Design the deck that closes a servo's motor case and carries its gears. Datum: middle of the servo's base, x toward the motor, z up, mm.

- Case below: 57 × 29.5, ends R31.6, top face z 32. Its mouth, 1.6 inside the outline, is free down to z 30.3, but for a post of radius 2.7 round each screw.
- Cover above: same outline, face z 34.6. Its mouth, also 1.6 inside, has a post of radius 2 round each screw. Both joints take rubber rings.
- Four 2.2 screws at (±23.6, ±11.1).
- Motor, x 14: face z 30.5, boss 6.2, M2 threads at y ±8.5, pinion 5.1 across up to z 34.1.
- First wheel, x 1: 22.5 across, z 32.35 to 33.65, meshing with that pinion; its pin stands in a 5 mm bush.
- Second gear, x 14: a cup, 10.4 inside, resting at z 39.3 on a 2.5 pin.
- Output bearing, x -14: bore 6, z 36.5 to 40, 415 N sideways.
- Potentiometer beneath: body 13, screw ears at y ±9, z 24.8, 3 mm shaft rising through.

20,000 yearly.

So many seats at different heights suit one moulding, and PA6-GF30 has the stiffness for the bearing load. Every hollow opens up or down, so the mould needs no slides.

The output bearing slips onto a 5.97 mm post, bored 3.3 mm for the potentiometer's shaft. The 415 N acts 1.75 mm above the seat's foot: 726 N·mm on 18.8 mm³, or 39 MPa. Five ribs, 1.8 mm thick, carry this into the rim. Lower down the post is 8 mm thick, with a flat that leaves about 0.4 mm to the first wheel.

Over the motor stands a 9.4 mm tower, 0.5 mm clear inside the turning cup. It is open on one side, where pinion and first wheel mesh, and its top holds the end pin over 3.8 mm.

The underside lands directly on the case inside the seal groove, so the screws cannot overcrush the rubber. A second groove on top takes the cover's ring.

The part in build123d (millimetres):

```python
"""Gear deck. A tray that plugs into the centre case."""

import math
from build123d import *

LENGTH, WIDTH, END_R, CORNER_R = 57, 29.5, 31.6, 0.6
END_X = LENGTH / 2 - END_R  # centre of the motor end's curve
DECK_Z = 32
COVER_Z = 34.6
DRAFT = 0.6
WALL, FIT, ROOT_R = 1.6, 0.1, 0.4  # case wall, play round lips and spigots, inside corners of the mouldings
SEAM = 0.7
SEAL_BEAD = 0.7
SEAL_GROOVE = 0.5
LAND_INSET = 1.2
COVER_GLAND_INSET = 0.4
COVER_GLAND_W = 0.8
COVER_GLAND_H = 0.45
OUTPUT_X = -14
MIDDLE_X, MOTOR_X = OUTPUT_X + 15, OUTPUT_X + 28  # the end pin stands over the motor
SCREW_X, SCREW_Y = 23.6, 11.1
SCREW_D = 2.2
SCREW_CLEAR = 2.5
SCREW_PILOT = 1.8
CORNERS = [(i * SCREW_X, j * SCREW_Y) for i in (1, -1) for j in (1, -1)]
CHANNEL_POST = 2.7
REBATE_R = 1.5
COVER_POST = 2
PLATE_Z, PLATE_T, LIP_T, LIP_H = 30.5, 1.5, 1.2, 1
POST_PLAY = 0.03
POST_D, POST_FLAT, POST_BORE, POST_RIB_T, POST_RIBS = 8, 3.3, 3.3, 1.8, (75, 131, 180, -131, -75)
TOWER_D, TOWER_Z, TOWER_ROOF_Z, TOWER_BOSS_D, TOWER_WINDOW, TOWER_FLAT = 9.4, 39.3, 34.5, 6.4, 1.6, 2.1
SCREW_BOSS_D = 4.6
OUTPUT_Z = 36.5
PIN_D = 2.5
END_PIN_Z = 35.5
TOWER_BORE = PIN_D + 0.06
BUSH_D = 5
BUSH_PRESS = 0.04
CHAMFER = 0.3
LOWER_BEARING = (6, 13, 3.5)
MOTOR_BOSS_D = 6.2
MOTOR_SCREW_Y = 8.5
POT_D = 13
POT_H = 6.5
POT_EAR_Y = 9
POT_EAR_T = 1
POT_Z = PLATE_Z - 0.2


def level(z, x=0):
    return Plane.XY.offset(z).shift_origin((x, 0, z))


def plan(inset=0, corner=CORNER_R):
    """The case from above: flat sides and curved ends."""
    y = WIDTH / 2 - inset
    x, tip = END_X + math.sqrt((END_R - inset) ** 2 - y**2), LENGTH / 2 - inset
    with BuildSketch() as outline:
        with BuildLine():
            for side in (1, -1):
                ThreePointArc((side * x, -y), (side * tip, 0), (side * x, y))
                Line((-x, side * y), (x, side * y))
        make_face()
        if corner:
            fillet(outline.vertices(), corner)
    return outline.sketch


def room(inset, post, corner=0.5):
    """The inside of the case, less a post of that radius round each case screw."""
    block = 12
    with BuildSketch() as outline:
        add(plan(inset, 0))
        with GridLocations(2 * (SCREW_X - post) + block, 2 * (SCREW_Y - post) + block, 2, 2):
            RectangleRounded(block, block, post, mode=Mode.SUBTRACT)
        if corner:
            fillet([v for v in outline.vertices() if abs(v.Y) > WIDTH / 2 - inset - 0.01 or abs(v.X) > SCREW_X + 0.01], corner)
    return outline.sketch


def drafted(outline, z0, z1, angle=DRAFT, x=0):
    """The outline at height z0, drawn up or down to z1 with its sides leaning in by the angle."""
    solids = []
    for face in (level(z0, x) * outline).faces():
        with BuildPart() as prism:
            extrude(face, z1 - z0, dir=(0, 0, 1))
            draft([f for f in prism.faces() if abs(f.normal_at().Z) < 0.5], level(z0), angle if z1 > z0 else -angle)
        solids += prism.solids()
    return Part(solids)


def pocket(outline, z0, z1, angle=-DRAFT, x=0):
    """A moulded hollow with its floor at z0, rounded into its walls."""
    with BuildPart() as hollow:
        add(drafted(outline, z0, z1, angle, x))
        fillet(hollow.edges().group_by(Axis.Z)[0 if z1 > z0 else -1], ROOT_R)
    return hollow.part


def spigot(outline, z0, z1):
    """A lip that enters the next case part, with a lead-in at z1."""
    with BuildPart() as lip:
        add(drafted(outline, z0, z1, 2))
        chamfer(lip.edges().group_by(Axis.Z)[-1 if z1 > z0 else 0], CHAMFER)
    return lip.part


def disc(d):
    return Sketch([Face(Wire.make_circle(d / 2))])


def band(inset, width):
    """A strip along the case's outline."""
    with BuildSketch() as strip:
        add(plan(inset, width + CORNER_R))
        add(plan(inset + width), mode=Mode.SUBTRACT)
    return strip.sketch


def seal_groove():
    return band(LAND_INSET - SEAL_BEAD - FIT / 2, SEAL_BEAD + FIT / 2)


def land_gaps():
    """Each screw hole opens into the seal's groove, so that no thin fin is left between them."""
    with BuildSketch() as gaps:
        for x, y in CORNERS:
            with Locations(Location((x, y), math.degrees(math.atan2(y, x - math.copysign(1, x) * END_X)))):
                Rectangle(SCREW_CLEAR / 2 + SEAL_BEAD, SCREW_D, align=(Align.MIN, Align.CENTER))
    return gaps.sketch


def flatted(d, flat):
    """A circle with a flat on its -x side."""
    with BuildSketch() as outline:
        Circle(d / 2)
        with Locations((-flat, 0)):
            Rectangle(d, d, align=(Align.MAX, Align.CENTER), mode=Mode.SUBTRACT)
    return outline.sketch


def tower_core():
    """The hollow of the deck's tower: the motor's pilot hole, and the window toward the first wheel."""
    with BuildSketch() as hollow:
        with Locations((-TOWER_WINDOW, 0)):
            Rectangle(1.1, TOWER_D, align=(Align.MAX, Align.CENTER))
        Circle((MOTOR_BOSS_D + FIT) / 2)
    return drafted(hollow.sketch, PLATE_Z, TOWER_ROOF_Z, DRAFT, MOTOR_X)


floor, ledge = PLATE_Z + PLATE_T, COVER_Z - 1.2
inset, post, pot_z = WALL + FIT, CHANNEL_POST + FIT, POT_Z - POT_H + POT_EAR_T
with BuildSketch() as ribs:
    with Locations(*[Pos(OUTPUT_X, 0) * Rot(Z=angle) for angle in POST_RIBS]):
        Rectangle(WIDTH, POST_RIB_T, align=(Align.MIN, Align.CENTER))
    add(room(inset + LIP_T / 2, COVER_POST + LIP_T / 2), mode=Mode.INTERSECT)
with BuildPart() as deck:
    add(drafted(plan(), DECK_Z + SEAM, COVER_Z))
    add(drafted(plan(LAND_INSET), DECK_Z + SEAM, DECK_Z))  # lands on the case, so the seal's squeeze is fixed
    for outline in (seal_groove(), land_gaps()):
        extrude(level(DECK_Z) * outline, SEAM + SEAL_GROOVE, dir=(0, 0, 1), mode=Mode.SUBTRACT)
    for outline in (band(COVER_GLAND_INSET, COVER_GLAND_W), land_gaps()):
        extrude(level(COVER_Z) * outline, COVER_GLAND_H, dir=(0, 0, -1), mode=Mode.SUBTRACT)
    add(spigot(room(inset, post, REBATE_R), DECK_Z, PLATE_Z))
    add(spigot(room(inset, COVER_POST + FIT, 0.8), COVER_Z, COVER_Z + LIP_H))
    add(drafted(room(inset + LIP_T - FIT, COVER_POST + LIP_T), ledge, COVER_Z + LIP_H, -DRAFT), mode=Mode.SUBTRACT)
    add(pocket(room(inset + LIP_T + FIT, post + LIP_T, 0), floor, ledge), mode=Mode.SUBTRACT)
    # Hollow post for the lower bearing, flat toward the first wheel; five ribs lead its load into the rim
    add(drafted(Rot(Z=180) * flatted(POST_D, POST_FLAT), OUTPUT_Z, floor, -DRAFT, OUTPUT_X))
    add(drafted(ribs.sketch, floor - ROOT_R, COVER_Z + LIP_H))
    with BuildPart() as seat:
        extrude(level(OUTPUT_Z, OUTPUT_X) * disc(LOWER_BEARING[0] - POST_PLAY), LOWER_BEARING[2] - FIT)
        chamfer(seat.edges().sort_by(Axis.Z)[-1], CHAMFER)
    # Tower over the motor pinion, open toward the first wheel, which carries the end pin
    add(drafted(flatted(TOWER_D, TOWER_FLAT), floor, TOWER_ROOF_Z + 1.3, DRAFT, MOTOR_X))
    add(drafted(flatted(TOWER_BOSS_D, TOWER_FLAT), floor, TOWER_Z, DRAFT, MOTOR_X))
    add(tower_core(), mode=Mode.SUBTRACT)
    extrude(level(END_PIN_Z, MOTOR_X) * disc(TOWER_BORE), TOWER_Z - END_PIN_Z, mode=Mode.SUBTRACT)
    # Seat and screw bosses for the potentiometer
    add(drafted(disc(POT_D + 2 * LIP_T), PLATE_Z, PLATE_Z - 2, 1, OUTPUT_X))
    for y in (POT_EAR_Y, -POT_EAR_Y):
        add(Pos(0, y) * drafted(disc(SCREW_BOSS_D), PLATE_Z, pot_z, DRAFT, OUTPUT_X))
        add(Pos(0, y) * drafted(disc(SCREW_PILOT), pot_z, PLATE_Z + 0.7, 0.5, OUTPUT_X), mode=Mode.SUBTRACT)
    add(drafted(disc(POT_D + FIT), PLATE_Z, pot_z, -DRAFT, OUTPUT_X), mode=Mode.SUBTRACT)
    add(drafted(disc(POST_BORE), OUTPUT_Z + LOWER_BEARING[2], PLATE_Z, -0.5, OUTPUT_X), mode=Mode.SUBTRACT)
    # Through holes: middle bush, motor screws, case screws
    with BuildSketch(level(PLATE_Z)):
        with Locations((MIDDLE_X, 0)):
            Circle((BUSH_D - BUSH_PRESS) / 2)
        with Locations((MOTOR_X, MOTOR_SCREW_Y), (MOTOR_X, -MOTOR_SCREW_Y)):
            Circle(1.1)
    extrude(amount=PLATE_T, mode=Mode.SUBTRACT)
    with BuildSketch(level(DECK_Z)):
        with Locations(*CORNERS):
            Circle(SCREW_CLEAR / 2)
    extrude(amount=COVER_Z - DECK_Z, mode=Mode.SUBTRACT)

result = deck.part
```
